The right handle of a toy's controller rocks sideways to pump water; its thumb cylinder throws a punch.

Places are (back from the base's front edge, up from the table), handle upright.

- Pivot: two 7 mm pins, 10.6 up, from walls 32.6 apart. Rocks 32.7 degrees outward.
- Stops: inward, a rib 4.6 below the pivot, 10 to 13 inboard; outward, a rib 4.2 inboard and the sloping end wall.
- Pump rod: eye 4 thick, 22 back, on a 3.6 pin 11.3 above the pivot.
- Thumb cylinder: 13 across, collar 16, rod 7 square; 4 mm pivot at (15, 82.6), 2.5 inboard, rising 7.5 degrees forward.
- Pegs from inboard, 2.6: (-2, 64), (4.2, 29), (22, 85), (23, 69); the last two bring a snap claw between them.
- On the cylinder's line, 38.5 out: two 2.2 cover pegs, 6.8 either side; beyond, guide claws 13.8 apart.
- Sight: 2.2 peg, (-6.8, 98).
- Hand 50 N; 60,000 a year.

Everything enters from the inboard side except cover, sight and pins, so I leave that side open. The grip becomes a shell that one core can form. It is ABS with 2 mm walls, and the hand side has 3 mm rounded edges and shallow finger grooves. Slides draw the latch's window and the holes for the sight and the pins.

Stepped pockets in the head follow the barrel, collar and rod, so the thumb cylinder drops in sideways. A rib behind the barrel takes the thumb's push.

The foot is 32 mm wide, 0.3 mm clear of each wall, and turns on the pins with 0.2 mm of play. A 5 mm slot lets the pump rod's eye in to its cross pin.

Two toes stop it inward. A hand's 50 N, 75 mm above the pivot, puts about 330 N on them at 11.3 mm; over 21 mm² that is 16 MPa of bearing. Outward, a keel and the foot's flank share the load. Bending of toes and keel is still to be tested.

The part in CadQuery (millimetres):

```python
"""Rocking grip, drawn left-handed and mirrored at the end.

x = 0 lies 45 mm inboard of the pivot; y runs back from the base's front edge, z up from the table.
"""

import math
import cadquery as cq

DRAFT = 1.0  # degrees on walls
PIN_DRAFT = 0.6  # degrees on pins and their holes, which taper alike
EDGE = 0.4  # edge break and lead-in
SLIP = 0.1
SNUG = 0.2
CLAW = 0.55
CLAW_T = 1.3
SMALL_PEG = 2.2
OUTLET_D = 7.5
GRIP_ROD = 7
BASE_DEPTH = 41
BASE_WALL = 4.2
GRIP_PIVOT = (-45, 10.6)
GRIP_CRANK = 11.3
MASTER_Y = 22
GRIP_PIN = 7
LINK_PIN = 3.6
PIVOT_SEAT = 0.6  # the pins' heads lie so deep in the walls
GRIP_RIM, GRIP_X, HEAD_X, GRIP_BOSS, GRIP_SLOPE, ROCKER_FOOT = 35, 42.5, 47.5, (15, 82.6), 7.5, 20.4
TOE_Z, TOE_X, TOE_W, TOES, KEEL_STOP = 6, 32, 4.2, [4.7, 32.1], 4.2
STRIP_PEGS, LATCH_PEGS, LATCH_CLAW = [(-2, 64), (4.2, 29)], [(22, 85), (23, 69)], (0.4, 7, 4)  # the claw's face, reach and width
COVER_PEGS, NOSE_CLAWS, FIN_AT = (38.5, 6.8), (42.2, 46.4, 6.9), (GRIP_X, -6.8, 98)
GRIP_LIMITS = (-32.7, 0)


def spot(axis, at, h):
    """The point of an outline at height h along the pull."""
    a, b = at[:2]
    return cq.Vector(*{"x": (h, a, b), "y": (a, h, b), "z": (a, b, h)}[axis])


def polar(r, angle, about=(0, 0)):
    return about[0] + r * math.cos(math.radians(angle)), about[1] + r * math.sin(math.radians(angle))


def turn(point, angle, about=(0, 0)):
    a, b = point[0] - about[0], point[1] - about[1]
    return polar(math.hypot(a, b), math.degrees(math.atan2(b, a)) + angle, about)


def heading(a, b):
    return math.degrees(math.atan2(b[1] - a[1], b[0] - a[0]))


def box(a0, a1, b0, b1):
    return [(a0, b0), (a1, b0), (a1, b1), (a0, b1)]


def bar(a, b, width):
    """The outline of a straight bar from a to b."""
    across = heading(a, b) + 90
    return [polar(side * width / 2, across, end) for end, side in ((a, 1), (a, -1), (b, -1), (b, 1))]


def contour(axis, outline, h, r=0.0, inset=0.0):
    """An outline at height h, moved in by inset, with corner radius r or a corner's own third number."""
    points = [cq.Vector(*p[:2]) for p in outline]
    hand = math.copysign(1, sum(a.cross(b).z for a, b in zip(points, points[1:] + points[:1])))
    corners = []
    for k, p in enumerate(points):
        before, after = p - points[k - 1], points[(k + 1) % len(points)] - p
        a, b = before.normalized(), after.normalized()
        tip = p + cq.Vector(-a.y - b.y, a.x + b.x) * (hand * inset / (1 + a.dot(b)))
        half = math.acos(max(-1, min(1, a.dot(b)))) / 2
        radius = outline[k][2] if len(outline[k]) > 2 else r
        if not radius:
            corners.append([tip])
            continue
        radius = min(radius, 0.45 * min(before.Length, after.Length) / math.tan(half))
        radius = max(radius - math.copysign(1, a.cross(b).z * hand) * inset, 0.15)
        reach = radius * math.tan(half)
        corners.append([tip - a * reach, tip + (b - a).normalized() * (radius / math.cos(half) - radius), tip + b * reach])
    corners = [[spot(axis, p.toTuple(), h) for p in corner] for corner in corners]
    edges = []
    for corner, following in zip(corners, corners[1:] + corners[:1]):
        if len(corner) == 3:
            edges.append(cq.Edge.makeThreePointArc(*corner))
        edges.append(cq.Edge.makeLine(corner[-1], following[0]))
    return cq.Wire.assembleEdges(edges)


def levels(low, widest, high, edge, draft):
    """Heights and insets of a feature that narrows both ways from its widest plane and ends in an edge break."""
    found = [(widest, 0)]
    for end in (low, high):
        depth = abs(end - widest)
        if depth:
            way, broken = math.copysign(1, end - widest), min(edge, depth)
            inset = (depth - broken) * math.tan(math.radians(draft))
            if 0 < broken < depth - 1e-6:
                found.append((end - way * broken, inset))
            found.append((end, inset + broken))
    return sorted(found)


def skin(axis, rows, r=0.0):
    """A body lofted through rows of (height, outline) or (height, outline, inset)."""
    return cq.Workplane(obj=cq.Solid.makeLoft([contour(axis, row[1], row[0], r, sum(row[2:])) for row in rows], True))


def plate(axis, outline, low, widest, high, r=0.8, edge=EDGE, draft=DRAFT):
    """An outline extruded with draft both ways from its widest plane."""
    return skin(axis, [(h, outline, inset) for h, inset in levels(low, widest, high, edge, draft)], r)


def slab(axis, outline, root, tip, r=0.8, edge=EDGE, draft=DRAFT):
    """An outline extruded with draft from root to tip."""
    return plate(axis, outline, root, root, tip, r, edge, draft)


def pocket(axis, outline, mouth, floor, r=0.8):
    return slab(axis, outline, mouth, floor, r, 0)


def profile(axis, outline, low, high, r=0.0):
    """A straight extrusion across the pull."""
    return slab(axis, outline, low, high, r, 0, 0)


def faceted(rows, r):
    """A convex body of flat facets, with every edge rounded by r; rows are rings of the centres of its corner radii."""
    facets = [rows[0], rows[-1]]
    facets += [[a[k - 1], a[k], b[k], b[k - 1]] for a, b in zip(rows, rows[1:]) for k in range(len(a))]
    faces = [cq.Face.makeFromWires(cq.Wire.makePolygon(facet, close=True)) for facet in facets]
    core = cq.Solid.makeSolid(cq.Shell.makeShell(faces)).clean()
    outside = max(core.shell([], r).Shells(), key=lambda shell: shell.Area())
    return cq.Workplane(obj=cq.Solid.makeSolid(outside))


def turned(start, toward, steps):
    """A revolve from start, through steps of (distance, diameter)."""
    frame = cq.Location(cq.Plane(start, normal=toward - start))
    section = [(0, steps[0][0]), *((d / 2, s) for s, d in steps), (0, steps[-1][0])]
    body = cq.Workplane("XZ").polyline(section).close().revolve(360, (0, 0), (0, 1))
    return cq.Workplane(obj=body.val().moved(frame * cq.Location((0, 0, 0), (0, 0, 1), 37)))


def boss(axis, at, d, root, tip, edge=EDGE, draft=DRAFT):
    """A round boss that narrows from root to tip."""
    return turned(spot(axis, at, 0), spot(axis, at, 1), [(h, d - 2 * inset) for h, inset in levels(root, root, tip, edge, draft)])


def hole(axis, at, d, mouth, floor):
    return boss(axis, at, d, mouth, floor, 0, PIN_DRAFT)


def running(d, beyond):
    """The hole in which the core of a peg for a hole of diameter d runs, from so far beyond the peg's root."""
    return d - SLIP - 2 * beyond * math.tan(math.radians(PIN_DRAFT)) + SNUG


GRIP_PEG_X = 6.4
FOOT_HALF = 5.6
FOOT_FLANK = [(FOOT_HALF, GRIP_PIVOT[1] - FOOT_HALF), (6.4, ROCKER_FOOT + 1)]  # the outer side of the rocking grip's foot: (out from the pivot, up from the table)
LINK_PIN_SEAT = 33.6


def on_grip(s, t=0.0):
    """A place on a grip, s along its cylinder from the outlet boss and t above it."""
    return polar(t, 90 - GRIP_SLOPE, polar(s, 180 - GRIP_SLOPE, GRIP_BOSS))


def along_grip(s0, s1, half):
    return [on_grip(s0, -half), on_grip(s1, -half), on_grip(s1, half), on_grip(s0, half)]


GRIP_R, GRIP_WALL, GRIP_TOP, GRIP_GROOVES = 3, 2, 74.6, [33.5, 60]
GRIP_FRONT = [(28, 2.7), (45.6, 3.6), (52.2, 8), (54.6, 15.4), (54.6, 17), (28, 17.6)]  # section, from the front edge
GRIP_HEEL, GRIP_NECK = [(6, 33), (24, 34.2), (37, 32), (54, 24.6)], [(40, 28.2), (80, 22.6)]  # z, back
GRIP_HEAD = [(-26, 79), (-26, 95.2), (-32, 96), (-32, 99), (-3, 95.4), (21, 92.6), (25.2, 86), (25.6, 73), (-9, 73), (-13, 76.4)]
NOSE_CATCH, SIGHT_HALF, LATCH_MIDDLE = GRIP_X + 0.4, 1.3, tuple(sum(at) / 2 for at in zip(*LATCH_PEGS))
LATCH_WINDOW = box(GRIP_RIM + LATCH_CLAW[1], GRIP_RIM + LATCH_CLAW[1] + 3.4, LATCH_MIDDLE[1] - 2.4, LATCH_MIDDLE[1] + 2.4)
LATCH_WINDOW_Y = (27, 21)


def on_latch(s, t):
    """A place on a grip, s down its latch from the middle and t behind it."""
    along = heading(*LATCH_PEGS)
    return polar(t, along + 90, polar(s, along, LATCH_MIDDLE))


def grip_front(z):
    return 4.8 - z / 5


def grip_forms(inset):
    """The finger side, the heel and the neck of a grip."""
    palm = lambda rows, outer: [[(28, grip_front(z) + 12, z), (outer, grip_front(z) + 13, z), (outer, back - 6, z), (outer - 4, back - 0.8, z), (28, back + 0.2, z)] for z, back in rows]
    fingers = [[(x, y + grip_front(z), z) for x, y in GRIP_FRONT] for z in (4, 82)]
    return [faceted(rows, GRIP_R - inset) for rows in (fingers, palm(GRIP_HEEL, 53.4), palm(GRIP_NECK, 52.8))]


def grip_pockets():
    """Rooms for the outlet and its clip, the barrel, the collar and the plunger."""
    outlet = [(1.6, 70), (2.4, 80), (8, 86), (11, 90.4), (19.6, 90), (22.8, 85), (23.2, 70)]
    coring = [(13, 74.8), (13, 89.8), (17.8, 89.6), (17.8, 81.4), (22.8, 81.4), (22.6, 74.8)]
    rooms = [(outlet, HEAD_X - 0.3), (coring, 53.2), (along_grip(3.6, 29, 7), 51), (along_grip(27.8, 35.6, 8.4), 50), (along_grip(34, 50, GRIP_ROD / 2 + 0.2), GRIP_X + GRIP_ROD / 2)]
    return [skin("x", [(GRIP_RIM - 1, outline), (floor, outline, 0.22)], 0.8) for outline, floor in rooms]


def grip_shell(foot):
    """A left-hand grip, open toward the middle of the controller, from the height foot upward."""
    between = lambda low, high: slab("x", box(-20, 45, low, high), GRIP_RIM, 62, 0, 0)
    column = [(10.6, 72), (11, 93.4), (20.8, 92.3), (24.9, 86), (25.3, 72)]
    (fingers, heel, neck), (under_fingers, under_heel, under_neck) = grip_forms(0), grip_forms(0.6)
    inner_forms = grip_forms(1)
    grooves = [slab("x", box(-20, grip_front(z) + 6.6, z + 0.7, z - 0.7), 60, 30, 0, 0, 0.6) for z in GRIP_GROOVES]
    grooves += [slab("x", box(grip_front(z) + 8, grip_front(z) + 10.6, z + 0.7, z - 0.7), 60, 50, 0.5, 0, 0.6) for z in GRIP_GROOVES]  # a dimple after each
    marks = [slab("x", bar(*ends, 1), 60, 50, 0, 0, 0.6) for ends in (((14, 55), (15.2, 51)), ((14.6, 71), (23, 71)))]
    treads = [slab("x", bar((22, 22 + 5 * k), (40, 28 + 5 * k), 1.4), 60, 50, 0, 0, 0.6) for k in range(4)]
    for groove in grooves:
        fingers = fingers.cut(groove.cut(under_fingers))
    for tread in treads:
        heel = heel.cut(tread.cut(under_heel))
    for mark in marks:
        neck = neck.cut(mark.cut(under_neck))

    nose = turned(*(spot("x", on_grip(s), GRIP_X + 1.2) for s in (0, 1)), [(41.1, 12.2), (47.4, 12), (48.1, 10.6), (48.2, 1)])
    grip = (
        fingers.union(heel)
        .union(neck)
        .intersect(between(foot, GRIP_TOP))
        .union(slab("x", GRIP_HEAD, GRIP_RIM, HEAD_X, r=1.2, edge=0.6))
        .union(slab("x", column, HEAD_X - 1, 55.4, r=3, edge=2.4))
        .union(slab("x", [(0, 73.2), (0, 78), (12, 76.6), (12, 73.2)], HEAD_X - 1, HEAD_X + 1, r=0.6))  # sill of the barrel's window
        .union(slab("x", along_grip(38, 48.5, 8.8), GRIP_RIM, NOSE_CATCH, r=0.6, edge=0))
        .union(nose.intersect(slab("x", box(-40, 0, 70, 100), GRIP_X + 1.3, 60, 0, 0)))
        .union(slab("x", along_grip(38, 48.3, 6.2), GRIP_X, GRIP_X + 1.4, r=0, edge=0))
        .union(slab("x", box(FIN_AT[1] - 2.4, FIN_AT[1] + 2.4, 94, FIN_AT[2]), GRIP_RIM, GRIP_X + 2.6, r=0.4, edge=0.3))
    )
    for way in (1, -1):  # fork that keeps the sight square
        grip = grip.union(slab("x", box(FIN_AT[1] + way * (SIGHT_HALF + 0.05), FIN_AT[1] + way * 2.4, FIN_AT[2] - 1, FIN_AT[2] + 1.8), GRIP_X - 2.6, GRIP_X + 2.6, r=0, edge=0, draft=0.6))
    for s in (5, 9, 13):
        grip = grip.union(boss("x", on_grip(s, 10.6), 3, GRIP_RIM, HEAD_X - 0.8))  # finger ribs
    for room in grip_forms(GRIP_WALL):
        grip = grip.cut(room.intersect(between(foot + GRIP_WALL, GRIP_TOP - 1.8)))
    for ends in (((21, foot + 1), (22, 38)), ((21.4, 37), (32, 41))):
        grip = grip.union(slab("x", bar(*ends, 1.6), 57, GRIP_RIM + 1, 0, 0, 0.6).intersect(under_heel))  # ribs in the heel
    for room in grip_pockets():
        grip = grip.cut(room)

    grip = (
        grip.union(boss("x", GRIP_BOSS, 7.2, 53.3, GRIP_X + GRIP_PEG_X - 2, 0))
        .union(slab("x", [on_grip(s, t) for s, t in box(0.25 - OUTLET_D / 2, -5.4, -2.6, 2.6)], 53.3, GRIP_X - 3, r=0, edge=0, draft=0.6))  # takes the thumb's push behind the barrel
        .cut(hole("x", GRIP_BOSS, 4, GRIP_X + GRIP_PEG_X - 2, 53.1))
    )
    for y, z in STRIP_PEGS:
        grip = grip.union(slab("x", box(y - 9, y + 2.8, z - 2.8, z + 2.8), 58, GRIP_RIM, 2.4, 0).intersect(inner_forms[0]))
    grip = grip.union(boss("x", LATCH_PEGS[0], 5.2, 49, GRIP_RIM, 0))
    grip = grip.union(boss("x", LATCH_PEGS[1], 5.3, 56, GRIP_RIM, 0).intersect(inner_forms[2]))
    for at in STRIP_PEGS + LATCH_PEGS:
        grip = grip.cut(hole("x", at, 2.6, GRIP_RIM, 52.6 if at == LATCH_PEGS[0] else 46))
    for way in (1, -1):
        grip = grip.cut(hole("x", on_grip(COVER_PEGS[0], way * COVER_PEGS[1]), SMALL_PEG, HEAD_X, 38))
        first, last, face = NOSE_CLAWS
        way_through = box(first - 0.15, last + 0.15, way * (face - 0.05), way * (face + CLAW_T + CLAW + 0.1))
        grip = grip.cut(plate("x", [on_grip(*at) for at in way_through], GRIP_RIM - 1, NOSE_CATCH, HEAD_X + 1, 0, 0, -0.6))  # for the rod guide's claws
    latch_room = box(-LATCH_CLAW[2] / 2 - 0.2, LATCH_CLAW[2] / 2 + 0.2, LATCH_CLAW[0] + 0.05, -2)
    return (
        grip.cut(slab("x", [on_latch(s, t) for s, t in latch_room], GRIP_RIM, HEAD_X - 1, 0, 0, 0.6))
        .cut(pocket("y", LATCH_WINDOW, *LATCH_WINDOW_Y, r=0.4))  # the latch's claw catches in it
        .cut(hole("z", FIN_AT, SMALL_PEG, FIN_AT[2], 93.8))
    )


ROCKER_AXIS = (-GRIP_PIVOT[0], GRIP_PIVOT[1])
ROCKER_LINK = (ROCKER_AXIS[0], ROCKER_AXIS[1] + GRIP_CRANK)
ROCKER_Y = (BASE_WALL + 0.3, BASE_DEPTH - BASE_WALL - 0.3)

(x, z), (heel, flank) = ROCKER_AXIS, FOOT_FLANK
grip = grip_shell(ROCKER_FOOT)
grip = grip.cut(profile("y", [(GRIP_RIM - 1, ROCKER_FOOT + 0.42), (x + 0.3, ROCKER_FOOT + 0.2), (x + 0.3, 0), (GRIP_RIM - 1, 0)], -10, 50))  # draft for the core

foot = profile("y", [(x - flank[0], flank[1]), (x - heel[0], heel[1], 5), (x + heel[0], heel[1], 5), (x + flank[0], flank[1])], 0, BASE_DEPTH)
root, tip = (turn((x - KEEL_STOP, z - below), -GRIP_LIMITS[0], ROCKER_AXIS) for below in (3.4, 7))
foot = foot.union(profile("y", [root, tip, (tip[0] + 0.9, tip[1] + 0.1), (x + 3.6, z - 4)], 0, BASE_DEPTH))  # keel
grip = grip.union(foot.intersect(plate("x", box(*ROCKER_Y, 0, 30), x - 8, x, x + 8, 0, 0)))
for y in TOES:
    grip = grip.union(skin("x", [(x - 3.4, box(y, y + TOE_W, TOE_Z - 0.06, 17.4)), (TOE_X + 0.2, box(y + 0.15, y + TOE_W - 0.15, TOE_Z + 0.03, TOE_Z + 3.4))]))

crank = slab("x", box(MASTER_Y - 7, 38, ROCKER_FOOT + 1, ROCKER_LINK[1] + 4), 58, x - 4, edge=0)
crank = crank.union(slab("x", box(MASTER_Y - 5.6, MASTER_Y + 5.6, ROCKER_FOOT + 2, 28.8), 58, x + 4.2, edge=0))  # behind the window in the heel
for form in grip_forms(1)[:2]:
    grip = grip.union(crank.intersect(form))

grip = grip.cut(pocket("x", box(MASTER_Y - 2.5, MASTER_Y + 2.5, 14.6, 33), GRIP_RIM - 1, x + 4.2, r=0.6))  # for the cranked piston rod
grip = grip.cut(pocket("x", box(MASTER_Y - 7.6, MASTER_Y + 7.6, 18.4, 34), GRIP_RIM - 1, x - 4.2, r=0.6))
for coring in (box(10.2, 17, 16, 19), box(14.2, 19.6, 7.6, 13.2), box(21.4, 26.8, 7.6, 13.2), box(26.4, 31, 15.8, 17.6)):
    grip = grip.cut(pocket("x", coring, x - 7, x + 3.4))
grip = grip.cut(pocket("x", box(MASTER_Y - 4, MASTER_Y + 4, ROCKER_FOOT - 1, 27), 60, x + 6.4, r=0.6))  # window in the heel
for end, way in zip(ROCKER_Y, (1, -1)):
    grip = grip.cut(hole("y", ROCKER_AXIS, running(GRIP_PIN, ROCKER_Y[0] - PIVOT_SEAT), end, end + way * 8))
grip = grip.cut(hole("y", ROCKER_LINK, LINK_PIN + 2.4, 39, LINK_PIN_SEAT))  # with room for the gate's mark on the pin's head
grip = grip.cut(hole("y", ROCKER_LINK, LINK_PIN, LINK_PIN_SEAT, 15.8))

result = grip.mirror("YZ")
```
